A wiper drive tells the car that its arms are parked by joining two contacts through a track on a turning gear. This part carries one contact from its terminal to the track.

- Terminal: tinned brass tab, 2.8 mm wide, fixed under the cover. The finger crosses it at right angles.
- Track face: 7 mm below the terminal's underside, parallel to it.
- Contact button: 3 mm diameter, 1 mm high, needing a flat pad. Its centre lies 11.5 mm to the side of the terminal's centreline.
- Contact force: about 0.5 N, kept up as gear and cover move by a few tenths of a millimetre.
- The neighbouring finger's centreline is 4.5 mm away.
- Signal current only; greasy air, −20 to 80 °C, 1.2 million turns.
- 400,000 a year.

One strip has to be spring and conductor at once and take solder, so it is phosphor bronze, stamped and bent in a progressive die.

The strip is 0.25 mm thick and 3 mm wide, which leaves 1.5 mm to the next finger. A flat root is soldered across the terminal. Once fitted, the blade drops from there at about 38° to a second flat, nearly parallel to the track, where the button is welded. The drop is 5.75 mm; with the strip's own thickness and the 1 mm button it fills the 7 mm.

The sloping part is the spring. With a reach of about 10 mm from the solder's edge it gives roughly 1 N per millimetre, so 0.5 mm of extra set in the root bend is worth 0.5 N. A few tenths of movement change the force but don't lift the contact. A thicker strip would make it jump more: stiffness grows with the cube of thickness.

The model shows the finger free, with that set in it. Bent to its fitted shape, with 38° at the root, it would only touch the track, with no force. So the root bend is 41°, which puts the free button 0.5 mm lower, and the track pushes it back up as the cover goes on. The second bend stays at 38°: the free pad hangs 3° down, and the blade's flexing brings it to within about 1° of the track.

Both bends have a 1 mm inside radius, four times the thickness, to spare the spring temper.

The model, in CadQuery:

```python
"""Park finger, drawn free; once fitted, the track holds its button 0.5 mm higher."""

from math import radians, tan
import cadquery as cq

GEAR_TOP = 18
COVER_T = 2
COVER_Z = 27
FINGER_T = 0.25
FINGER_W = 3
FINGER_REACH = 11.5
FINGER_BEND = 1
CONTACT_D, CONTACT_H = 3, 1
CEILING = COVER_Z - COVER_T

FINGER_DROP = CEILING - GEAR_TOP - FINGER_T - CONTACT_H
FINGER_SLOPE = 38  # as fitted, like the drop
FINGER_SET = 3  # degrees more in the root bend, which press the button on the track with 0.5 N

# From its soldered root on the terminal down to the pad for its contact, which trails on the park track.
pad = FINGER_REACH - CONTACT_D / 2 - 0.5
root = pad - FINGER_DROP / tan(radians(FINGER_SLOPE))
tip = FINGER_REACH + CONTACT_D / 2
miter = FINGER_T / 2 * tan(radians(FINGER_SLOPE / 2))
root_miter = FINGER_T / 2 * tan(radians((FINGER_SLOPE + FINGER_SET) / 2))


def free(x, z):
    """A fitted (x, z) corner beyond the root bend, turned down about it by the set; so small a turn needs no sines."""
    turn, along, up = radians(FINGER_SET), x - root, z + FINGER_T / 2
    return x + turn * up, z - turn * along


# Corners of the strip's upper and lower sides, as (x, z)
upper = [(-1.4, 0), (root + root_miter, 0), free(pad + miter, -FINGER_DROP), free(tip, -FINGER_DROP)]
lower = [
    (-1.4, -FINGER_T),
    (root - root_miter, -FINGER_T),
    free(pad - miter, -FINGER_DROP - FINGER_T),
    free(tip, -FINGER_DROP - FINGER_T),
]


def corner(point):
    """Selector of the bend edge across the strip at that (x, z) corner."""
    x, z = point
    return cq.selectors.NearestToPointSelector((x, 0, z))


result = (
    cq.Workplane("XZ")
    .polyline(upper + lower[::-1])
    .close()
    .extrude(FINGER_W / 2, both=True)
    # inner sides of the two bends
    .edges(corner(lower[1]) + corner(upper[2]))
    .fillet(FINGER_BEND)
    # outer sides of the two bends
    .edges(corner(upper[1]) + corner(lower[2]))
    .fillet(FINGER_BEND + FINGER_T)
)
```
